- Steers a lipstick's cap down over the gold sleeve, so that the cap's square mouth finds the collar. It mustn't grip the sleeve, or the cap could turn the bullet up.
- Heights are from the cap's mouth, with the case shut.
- Cap: an aluminium shell, 21.2 mm inside across flats, with sides bowed on arcs centred 39 mm beyond the axis and 1.2 mm inner corners. The underside of its top is at 45.5 mm. The liner goes in through the mouth and is cemented there.
- Sleeve: 18 mm in diameter, its rounded rim at 41.5 mm.
- Collar's neck: fills the mouth up to 6.5 mm.
- Out of sight, so it should be cheap.
- 2,000,000 a year.

A hidden piece that has to be cemented suits HIPS, moulded as a thin square cup with a 0.85 mm wall. It is 21.1 mm across at its mouth, so it passes the cap's bore, and narrows by 0.6° a side toward its roof.

It starts 7.5 mm up, 1 mm clear of the neck, and is 37.9 mm high, which leaves 0.1 mm for cement under the cap's top. The sleeve's rim stays 3 mm below the roof.

Four ribs along the pull do the steering. Over the first 4 mm they ramp from 19.5 mm to 18.4 mm across, to catch a cap put on off centre. From there they keep 0.2 mm a side from the sleeve, closing to 0.15 mm at the roof, so they guide without gripping. They need no side tools. The gate is in the middle of the roof.

The model, in CadQuery:

```python
"""Liner. Four ramped ribs steer the cap down the sleeve, without gripping it, so that its mouth finds the neck. Heights here are from the liner's own mouth, 7.5 mm above the cap's."""

import math
import cadquery as cq

CASE_W = 22
BOW_CENTRE = 39  # from the axis to the centre of each side's arc
CORNER_R, LEAST_CORNER_R = 1.6, 0.6
GLUE = 0.2
PLAY = 0.2
SLIP = 0.1
DRAFT = 0.6
SLEEVE_D = 18
CAP_H = 46.5
PANEL_DEEP = 0.6
CAP_T = 0.4  # the cap's wall
LINER_Z, LINER_WALL, LINER_EDGE = 7.5, 0.85, 0.5
LINER_RIB_W, LINER_RAMP, LINER_LEAD_IN = 0.3, 4, 0.3
TAPER = math.tan(math.radians(DRAFT))
CAP_BORE = CASE_W - 2 * CAP_T
LINER_W = CAP_BORE - SLIP
LINER_H = CAP_H - PANEL_DEEP - CAP_T - GLUE / 2 - LINER_Z


def outline(width):
    """The bowed square, `width` across its flats; all widths run parallel."""
    side_r = BOW_CENTRE + width / 2
    corner = (math.sqrt(2 * side_r**2 - BOW_CENTRE**2) - BOW_CENTRE) / 2
    flat = width / 2
    return (
        cq.Sketch()
        .arc((corner, -corner), (flat, 0.0), (corner, corner))
        .arc((corner, corner), (0.0, flat), (-corner, corner))
        .arc((-corner, corner), (-flat, 0.0), (-corner, -corner))
        .arc((-corner, -corner), (0.0, -flat), (corner, -corner))
        .assemble()
        .vertices()
        .fillet(max(CORNER_R - (CASE_W - width) / 2, LEAST_CORNER_R))
        .reset()
    )


def drafted(width, start, end):
    """A block on the bowed square, `width` across at height `start`, with draft toward `end`."""
    sections = [
        outline(width - 2 * TAPER * abs(height - start)).moved(cq.Location(cq.Vector(0, 0, height)))
        for height in (start, end)
    ]
    return cq.Workplane("XY").placeSketch(*sections).loft(ruled=True)


def cross(width):
    """Two bars that cross on the axis and reach beyond the case."""
    return cq.Sketch().rect(2 * CASE_W, width).rect(width, 2 * CASE_W).clean()


def turned(*profile):
    """A round block through (diameter, height) points, from the bottom up."""
    points = [(0, profile[0][1]), *[(d / 2, z) for d, z in profile], (0, profile[-1][1])]
    return cq.Workplane("XZ").polyline(points).close().revolve()


room, guide = LINER_W - 2 * LINER_WALL, SLEEVE_D + 2 * PLAY
ribs = (
    cq.Workplane("XY")
    .placeSketch(cross(LINER_RIB_W))
    .extrude(LINER_H, taper=-DRAFT)
    .intersect(drafted(LINER_W - LINER_WALL, 0, LINER_H))
    .cut(turned((room + SLIP, 0), (guide, LINER_RAMP), (guide - SLIP, LINER_H)))
)
liner = (
    drafted(LINER_W, 0, LINER_H)
    .faces(">Z")
    .edges()
    .fillet(LINER_EDGE)
    .cut(drafted(room, 0, LINER_H - LINER_WALL))
    .faces("<Z")
    .wires(cq.selectors.LengthNthSelector(0))
    .edges()
    .chamfer(LINER_LEAD_IN)
    .union(ribs)
)

result = liner
```
